- Left side of a racing quadcopter's canopy: guards and clamps the nose camera, and carries a rail to the tail. Taken off often; hits gates.
- Datum: centre plane x = 0, deck z = 0, nose toward -y.
- Camera side face at x 7, M2 pivot at y -30.6, z 11.3. Its holder is 5 mm thick and 8.6 mm high, with a sensor board 13 mm high and 1 mm thick behind it, out to x 6.8; the 9.2 mm lens reaches 8.5 mm ahead. Level is its lower stop; the crest stops it at 40 degrees up.
- From below: M2 screw at (6.55, -37), entering 3 mm; 1.5 mm pin at (6.2, -29.5), entering 2 mm.
- Rear post: top at z 9, M2 stud at (6.55, 21.5).
- Rail line: from y -35, z 21.7, falling 8.5 degrees aft. Along it: M1.6 crest screws at 2.2 and 7.6 (x 6.2); 1.5 mm thick, 3.2 mm long plate tabs at 13.8 and 44, their tops 0.95 below the line; at 28.9 a clip for a rail 3.2 high, x 6.5 to 8.3.
- Propeller tips pass at x 12.
- 3,000 a year.

Threads that are used often and a nose that hits gates call for metal. The cheek is 7075-T6, milled from two sides, tapped and anodised black.

It is 3.5 mm thick, from x 4.8 to 8.3. A pocket 2.2 mm deep takes the camera's side and leaves a 1.3 mm web for the pivot screw to clamp. The pocket's front wall, 2.5 mm ahead of the pivot, stops the holder at level. The lens corner swings on a radius of √(8.5² + 4.6²) = 9.7 mm, so it never passes y -40.3; the cheek's knee stands at -41.2 and meets a flat upright post first.

Behind the nose the rail is thinned from inside to 1.8 mm, which saves mass and suits the clip. The tab slots are 1.6 mm high and leave only 0.9 mm of rail above, which the chamfer cuts to 0.3 mm at the outer face, and 0.7 mm below, its weakest places. The foot thread is 3.6 mm deep for 3 mm of screw. Two windows lighten the nose.

CAD program (CadQuery, mm):

```python
"""Left cheek."""

import math
import cadquery as cq

PIN_X = 6.2
PIN_Y = -29.5
PIN_D = 1.5
PIN_L = 4
CHEEK_IN, CHEEK_OUT = 4.8, 8.3
CHEEK_MID = (CHEEK_IN + CHEEK_OUT) / 2
CHEEK_CHAMFER = 0.6
FOOT_FRONT, FOOT_REAR, FOOT_SCREW_Y = -38.8, -27, -37
KNEE, BROW, NAPE = (-41.2, 9.2), (-35, 21.7), (-27, 9.5)
SLOPE = 8.5  # the rails fall toward the tail
RAIL_H, RAIL_IN = 3.2, 6.5  # inner face
NECK_S, RAIL_END_S = 11.5, 60  # along the rail, from the brow
THIN_S = (18, 55)  # where the rail is thinned from inside
POST_Y, POST_H = 21.5, 9
POST_BOSS = 2.75
PIVOT_BORE = 2.1
LOWER_WINDOW = [(-30.8, 7.9), (-38, 8.3), (-35.2, 2.7), (-32.3, 2.7)]  # front edge leans round the foot screw's thread
UPPER_WINDOW = [(-27.2, 16.1), (-32.6, 16.1), (-32.6, 13.5), (-28.2, 13.5)]
CUTTER_R = 0.8  # inside corners
FOOT_TAP, FOOT_DRILL = 3.6, 4.25
CREST_SCREW_X, CREST_SCREW_S = 6.2, (2.2, 7.6)
CREST_TAP, CREST_DRILL = 2.8, 3.4
TOP_T = 1.5
TOP_DROP = 0.95
FRONT_TAB_S, REAR_TAB_S, TAB_L = 13.8, 44, 3.2
TAB_PLAY = 0.05  # glue line round each tab
PIVOT = (-30.6, 11.3)
CAMERA_W = 14
HOLDER_H = 8.6
HOLDER_T = 5
SENSOR_H = 13
M2 = (2, 3.5, 1.1, 1.3)
M16 = (1.6, 2.8, 0.9, 0.9)
RAIL = cq.Location((0, *BROW), (1, 0, 0), -SLOPE)  # y along the rails, z = 0 on their top


def on_rail(s, h=0):
    """y and z of the point s along the rails and h above their top."""
    _, y, z = (RAIL * cq.Location((0, s, h))).toTuple()[0]
    return y, z


def rounded(corners):
    """A sketch through corners (x, y, radius)."""
    points = [c[:2] for c in corners]
    sketch = cq.Sketch().polygon(points + points[:1])
    for x, y, r in corners:
        if r:
            sketch.reset().vertices(cq.selectors.NearestToPointSelector((x, y, 0))).fillet(r)
    return sketch.reset()


def cheek_outline():
    boss = POST_Y - POST_BOSS
    return [(FOOT_FRONT, 0, 0), (*KNEE, 0), (*BROW, 0), (*on_rail(RAIL_END_S), 0), (on_rail(RAIL_END_S)[0], POST_H, 0), (boss, POST_H, 0),
            (*on_rail(THIN_S[1] - 3, -RAIL_H), 3), (*on_rail(NECK_S, -RAIL_H), CUTTER_R), (*NAPE, 5), (FOOT_REAR, 0, 0)]


def camera_pocket():
    """The room that the camera swings in: its floor is clamped on the lens holder, which its upright wall stops at 0 degrees"""
    stop, roof = PIVOT[0] - HOLDER_T / 2, PIVOT[1] + SENSOR_H / 2 + 0.4
    neck = on_rail(NECK_S, -RAIL_H)
    return [(stop, PIVOT[1] + 1, 0), (stop, PIVOT[1] + HOLDER_H / 2 + 0.6, 1), (stop + 2.5, roof, 1), (neck[0] - 2.6, roof, 1), (neck[0] + 1.6, neck[1] - 0.8, 0),
            (neck[0] + 1.6, LOWER_WINDOW[2][1], 0), (*LOWER_WINDOW[2], CUTTER_R), (*LOWER_WINDOW[1], CUTTER_R), (stop - 3, PIVOT[1] - 1, CUTTER_R)]


def rail_relief():
    return [(*on_rail(s, h), 0) for s, h in ((THIN_S[0], RAIL_H), (THIN_S[1], RAIL_H), (THIN_S[1], -2 * RAIL_H), (THIN_S[0], -2 * RAIL_H))]


def from_inside(corners, depth):
    """A rounded outline extruded outward from the cheek's inner face."""
    return cq.Workplane("YZ", origin=(CHEEK_IN, 0, 0)).placeSketch(rounded(corners)).extrude(depth)


def tab_slot(s, depth):
    """The slot's round ends meet the tab's corners."""
    height = TOP_T + 2 * TAB_PLAY
    length = TAB_L + TAB_PLAY - math.sqrt(height**2 - TOP_T**2) + height
    return (
        cq.Workplane("YZ", origin=(CHEEK_IN, 0, 0))
        .pushPoints([on_rail(s, -TOP_DROP - TOP_T / 2)])
        .slot2D(length, height, -SLOPE)
        .extrude(depth)
    )


def upward(x, y):
    """A workplane under the foot, for holes drilled up from z = 0."""
    return cq.Workplane(cq.Plane((x, y, 0), (1, 0, 0), (0, 0, -1)))


thick = CHEEK_OUT - CHEEK_IN
cheek = from_inside(cheek_outline(), thick)

rim = cheek.faces(">X")
corners = [cq.Vector(CHEEK_OUT, *c[:2]) for c in cheek_outline()[:5]]
edges = [
    rim.edges(cq.selectors.NearestToPointSelector(((a + b) * 0.5).toTuple())).val()
    for a, b in zip(corners, corners[1:])
]
cheek = cheek.newObject(edges).chamfer(CHEEK_CHAMFER)

cheek = cheek.cut(from_inside(camera_pocket(), CAMERA_W / 2 - CHEEK_IN))
cheek = cheek.cut(from_inside(rail_relief(), RAIL_IN - CHEEK_IN))
for window in (LOWER_WINDOW, UPPER_WINDOW):
    cheek = cheek.cut(from_inside([(y, z, CUTTER_R) for y, z in window], thick))
for s in (FRONT_TAB_S, REAR_TAB_S):
    cheek = cheek.cut(tab_slot(s, thick))

cheek = (
    cheek.copyWorkplane(cq.Workplane("YZ", origin=(CHEEK_OUT, 0, 0)))
    .pushPoints([PIVOT])
    .hole(PIVOT_BORE, thick)
)
cheek = cheek.cut(
    cq.Workplane("XY", origin=(CHEEK_MID, POST_Y, POST_H)).circle(M2[0] / 2).extrude(2 * RAIL_H)
)
cheek = cheek.copyWorkplane(upward(PIN_X, PIN_Y)).pushPoints([(0, 0)]).hole(PIN_D, PIN_L / 2)

cheek = (
    cheek.copyWorkplane(upward(CHEEK_MID, FOOT_SCREW_Y))
    .pushPoints([(0, 0)])
    .cboreHole(M2[0] - 0.4, M2[0], FOOT_TAP, FOOT_DRILL)
)
cheek = (
    cheek.copyWorkplane(cq.Workplane(cq.Plane(RAIL)))
    .pushPoints([(CREST_SCREW_X, s) for s in CREST_SCREW_S])
    .cboreHole(M16[0] - 0.35, M16[0], CREST_TAP, CREST_DRILL)
)

result = cheek
```
